Behind the lower-back pad of a worn frame, something must pass the tipping moment of a sprung waist joint to the whole height of the pad. Heights are from the frame's datum, widths from the centre line.

- It is held by four M6 bolts, at ±40 and heights 27 and 79, on metal sleeves with 20 mm collars.
- A cloth panel is glued to its front. The panel is 196 mm wide at most, from height 5 to 187, narrowing upward, and must cover it on all sides.
- The foam pad in front covers heights 12 to 180.
- The moment is 6 N m, fore and aft.
- It lies 3 mm from the belt's lining, against the wearer's back, so it should be thin and light.
- Sweat; 500 a year.

The bolts are all in the lower half, so the upper part is a cantilever that pushes on the pad. I make it a flat sheet from height 14 to 174, about 146 mm across at its widest, which stays inside the panel and backs nearly all of the pad's height.

Two windows, 48 × 42 between the bolts and 60 × 52 above them, save about 26 g. The weak section is at the foot of the upper window, where 80 mm of metal is left. If the full 6 N m acted there, 2 mm sheet would see 6,000 / 53 = 113 MPa, under half the yield of 6061-T6. Plastic sheet of that thickness would give way at about 30 MPa.

It is laser-cut, tumbled so that no edge cuts the cloth, and anodised against sweat. Large corner radii keep it from digging into the wearer.

The model, in CadQuery:

```python
"""Lumbar backer. x across, y up, the face on the sleeves at z = 0."""

import cadquery as cq

BOLT_PITCH, BELT_BOLT_X, BELT_BOLT_Z = 52, 40, 53
LUMBAR_BACKER_HALF = [(66, 14, 14), (74, 84, 60), (62, 140, 60), (36, 174, 24)]
LUMBAR_WINDOWS = [(24, 26, 68, 10), (30, 104, 156, 16)]  # (half width, from, to, radius)
M6_CLEAR = 6.6
LUMBAR_BACKER_T = 2


def both_sides(half):
    return [*half, *[(-x, y, r) for x, y, r in half[::-1]]]


SIDES = (-1, 1)
BELT_BOLTS = [(x * BELT_BOLT_X, BELT_BOLT_Z + z * BOLT_PITCH / 2) for x in SIDES for z in SIDES]

corners = both_sides(LUMBAR_BACKER_HALF)
backer = (
    cq.Workplane("XY")
    .polyline([corner[:2] for corner in corners])
    .close()
    .extrude(LUMBAR_BACKER_T)
)
for x, y, radius in corners:
    corner_edge = cq.selectors.NearestToPointSelector((x, y, LUMBAR_BACKER_T / 2))
    backer = backer.edges(corner_edge).fillet(radius)

for half, low, high, radius in LUMBAR_WINDOWS:
    window = (
        cq.Workplane("XY", origin=(0, (low + high) / 2, 0))
        .rect(2 * half, high - low)
        .extrude(LUMBAR_BACKER_T)
        .edges("|Z")
        .fillet(radius)
    )
    backer = backer.cut(window)

bolt_holes = (
    cq.Workplane("XY")
    .pushPoints(BELT_BOLTS)
    .circle(M6_CLEAR / 2)
    .extrude(LUMBAR_BACKER_T)
)

result = backer.cut(bolt_holes)
```
